A measuring probe is turned by hand and then locked by an M6 screw that presses on a quadrant. Without support on its far side, that screw would load the pivot. Design the support.

Origin: the pivot's axis on the arm's side face; x away from the arm, y to the rear, z up, in mm.
- Quadrant: x 1 to 6, radius 24 about the pivot. A bought nylon washer, 1 mm thick, sets its gap to the arm.
- Lock screw: comes through the arm at y 0, z -20.
- Arm's face: y -15 to 13, down to z -44. It can be tapped.
- Probe holder: sweeps a radius of 16.8 above the support. The probe's stem hangs in front, its rear side at y -4.

Holding 0.5 kg at 140 mm takes about 90 N on the screw. Once tightened, it holds over 2 N m, which takes about 260 N. While the screw is loose, the quadrant must turn freely. A field probe's tip is near, so nothing magnetic. Forty a year.

The pad has to reach round the quadrant's edge and back it opposite the screw. That makes a small hook: a block screwed to the arm below the quadrant, with a lip that rises behind it.

The block ends at z = -25, 1 mm below the quadrant. The lip goes on to z = -18, past the screw's axis and 1.2 mm short of the holder's sweep. In y the pad runs from -3 to 6, so it clears the probe by 1 mm.

Play decides the depth: 1 + 5 + 0.2 mm to the lip's face. That 0.2 mm lets the quadrant turn, and locking closes it. A play of 0.1 mm would be too little: a washer that is 0.1 mm too thick, as bought ones may be, uses it all up, and the quadrant drags. With 0.2 mm, such a washer still leaves 0.1 mm, and the pad needs no shims. Seat and lip are milled in one set-up, since their distance is the fit.

The lip is 4 mm thick. With the tightened screw's 260 N applied 5 mm from its root, bending is 1300 / (9 x 4² / 6) = 54 MPa, easy for 6061. Two M3 screws, 9 mm apart, hold the pad and keep it from turning.

The model, in OpenSCAD:

```openscad
// Drag pad. Its lip backs the quadrant opposite the lock screw, and takes the locking force off the pivot. x = 0 lies on the arm.

$fn = 96;

CLEARANCE_M3 = 3.4;
HOLDER_GAP = 1;
QUADRANT_R = 24;
QUADRANT_T = 5;

// from the pivot
PAD_YS = [-3, 6];
PAD_ZS = [-43, -18];
PAD_LIP = 4;
PAD_SCREWS = [-29, -38];

PAD_PLAY = 0.2;  // between the lip and the quadrant while the lock screw is loose; a thick washer takes up to half of it
PAD_T = HOLDER_GAP + QUADRANT_T + PAD_PLAY + PAD_LIP;
PAD_STEP = -QUADRANT_R - 1;

eps = 0.01;

// A box between two values on each axis.
module block(xs, ys, zs) {
    translate([xs[0], ys[0], zs[0]])
        cube([xs[1] - xs[0], ys[1] - ys[0], zs[1] - zs[0]]);
}

module pad() {
    difference() {
        block([0, PAD_T], PAD_YS, PAD_ZS);

        block([-eps, PAD_T - PAD_LIP],
              [PAD_YS[0] - eps, PAD_YS[1] + eps],
              [PAD_STEP, PAD_ZS[1] + eps]);

        for (z = PAD_SCREWS)
            translate([-eps, (PAD_YS[0] + PAD_YS[1]) / 2, z])
                rotate([0, 90, 0])
                    cylinder(d = CLEARANCE_M3, h = PAD_T + 2 * eps);
    }
}

pad();
```
